Hold a pneumatic tyre well outboard of a crawler's solid wheel. Distances run outward from that wheel's face.

- The wheel offers a hexagonal stub, 14.9 mm across flats and 7 mm long, with an M8 thread through it, and drain holes at 26 mm radius. On its face stand four M5 screw heads, 8.5 mm across and 5 mm high, at 28 mm radius, and round them a clamp ring 3 mm high with a 71.6 mm bore.
- An M8 x 50 screw, waisted to 6.2 mm behind 12 mm of thread, pulls the hub on. Its washers are 16 mm across and 3.6 mm thick. It must stay with the hub when undone.
- Tyre 3.00-4: bead seat 100 mm across, middle at 77 mm, beads 60 mm apart over their outsides. Its 11 mm valve opening is at 73 mm.
- A separate outer rim half seats at 46 mm, on a 35.9 mm pilot 3 mm deep, with four M6 on a 48 mm circle. Its own part of the bead seat begins at 90.2 mm.
- Loads: 1,340 N across at 77 mm; 13 N m.
- Immersed in sewage. 400 a year.

This is a long, light spacer, so I turn it from 6061. The barrel is 71 mm outside with a 2 mm wall. The side load makes 1,340 x 77 = 103 N m at its foot, only about 14 MPa.

A 23 mm column inside surrounds the screw and carries the hexagonal socket, which both centres and drives. The hollow between column and barrel opens toward the solid wheel: the cutter reaches it without an undercut, and water leaves through that wheel's drain holes.

The screw's head bears on a floor at 42.5 mm. That floor has a 6 mm long M8 thread, so the waisted screw turns freely but can't drop out.

The outboard end has a 122 mm flange for the inner bead, a 100 mm seat on a 2 mm wall, and a 9 mm flange threaded for the rim's screws. An 11 mm slot, open at the end, lets the valve slide in with the tyre.

The model, in build123d:

```python
"""Spacer hub. z runs outward along the axle, and the solid wheel's face is at z = 90."""

import math
from build123d import *

LEAD = 0.4
TYRE_X = 167
BEAD_R, BEAD_HALF, RIM_R, RIM_FLANGE, RIM_WALL = 50, 30, 61, 5, 2
HUB_R, HUB_X = 35.5, 90
HUB_FLOOR, HUB_WALL, HUB_MOUTH, HUB_FLANGE, HUB_COLUMN = 132.5, 2, 36, 9, (14, 23)
DRIVE_FLATS = 15
DRIVE_L = 7
DRIVE_CORNER = 1.7
WHEEL_BOLT, KEEPER_L = (8, 50, 12, 6.2), 6  # size, length, thread and waist: the bolt and its washers stay in the hub, behind a short thread
RIM_PCR = 24
RIM_JOINT = 180
RIM_SEAT = TYRE_X - BEAD_HALF - 1
VALVE_X = 163
VALVE_HOLE = 11
UP = (Align.CENTER, Align.CENTER, Align.MIN)
DOWN = (Align.CENTER, Align.CENTER, Align.MAX)


def polygon(plane, *corners):
    """A closed outline. A third number at a corner chamfers it, or rounds it if negative."""
    points, turns = [Vector(c[0], c[1]) for c in corners], []
    for i, (corner, p) in enumerate(zip(corners, points)):
        size = corner[2] if len(corner) > 2 else 0
        a, b = (points[i - 1] - p).normalized(), (points[(i + 1) % len(points)] - p).normalized()
        half = math.radians(a.get_angle(b)) / 2
        leg = size if size >= 0 else -size / math.tan(half)
        turns.append((p + a * leg, p + (a + b).normalized() * -size * (1 / math.sin(half) - 1) if size < 0 else None, p + b * leg))
    with BuildSketch(plane) as sketch:
        with BuildLine():
            for i, (start, middle, end) in enumerate(turns):
                if (start - turns[i - 1][2]).length > 1e-6:
                    Line(turns[i - 1][2], start)
                if middle is not None:
                    ThreePointArc(start, middle, end)
                elif (end - start).length > 1e-6:
                    Line(start, end)
        make_face()
    return sketch.sketch


def section(*corners):
    """Half the section of a turned piece, as (radius, z) corners."""
    return polygon(Plane.XZ, *corners)


def hole(d, depth):
    Cylinder(d / 2, depth, align=DOWN, mode=Mode.SUBTRACT)


def polar(r, angle):
    return r * math.cos(angle), r * math.sin(angle)


def drive_socket():
    corner = DRIVE_FLATS / 2 / math.cos(math.pi / 6)
    return polygon(Plane.XY.offset(HUB_X), *[(*polar(corner, i * math.pi / 3), -DRIVE_CORNER) for i in range(6)])


def hub_blank():
    """Half the section of the spacer hub as turned."""
    bead, bore, bolt, keeper = TYRE_X - BEAD_HALF, HUB_COLUMN[0] / 2, WHEEL_BOLT[0] / 2, HUB_FLOOR - KEEPER_L
    back = bead - RIM_FLANGE
    return section((bore, HUB_X, 1.6), (HUB_R, HUB_X, LEAD), (HUB_R, back - 1.5), (HUB_R + 2, back - 1.5, -1), (HUB_R + 2, back), (RIM_R, back, -3), (RIM_R, bead, -1.5),
                   (BEAD_R, bead), (BEAD_R, RIM_JOINT, 0.6), (BEAD_R - RIM_WALL, RIM_JOINT, LEAD), (BEAD_R - RIM_WALL, RIM_SEAT, -1), (HUB_MOUTH / 2, RIM_SEAT, 0.6),
                   (HUB_MOUTH / 2, HUB_FLOOR), (bolt, HUB_FLOOR), (bolt, keeper), (bore, keeper))


with BuildPart() as hub:
    revolve(hub_blank(), Axis.Z)
    with BuildSketch(Plane.XY.offset(HUB_X)):
        Circle(HUB_R - HUB_WALL)
        Circle(HUB_COLUMN[1] / 2, mode=Mode.SUBTRACT)
    extrude(amount=RIM_SEAT - HUB_FLANGE - HUB_X, mode=Mode.SUBTRACT)
    extrude(drive_socket(), DRIVE_L + 0.5, dir=(0, 0, 1), mode=Mode.SUBTRACT)
    with Locations((0, 0, RIM_SEAT)), PolarLocations(RIM_PCR, 4, 45):
        hole(6, HUB_FLANGE)
    with Locations((BEAD_R, 0, VALVE_X - VALVE_HOLE / 2)):
        Box(4 * RIM_WALL, VALVE_HOLE, RIM_JOINT, align=UP, mode=Mode.SUBTRACT)  # the valve's way

result = hub.part
```
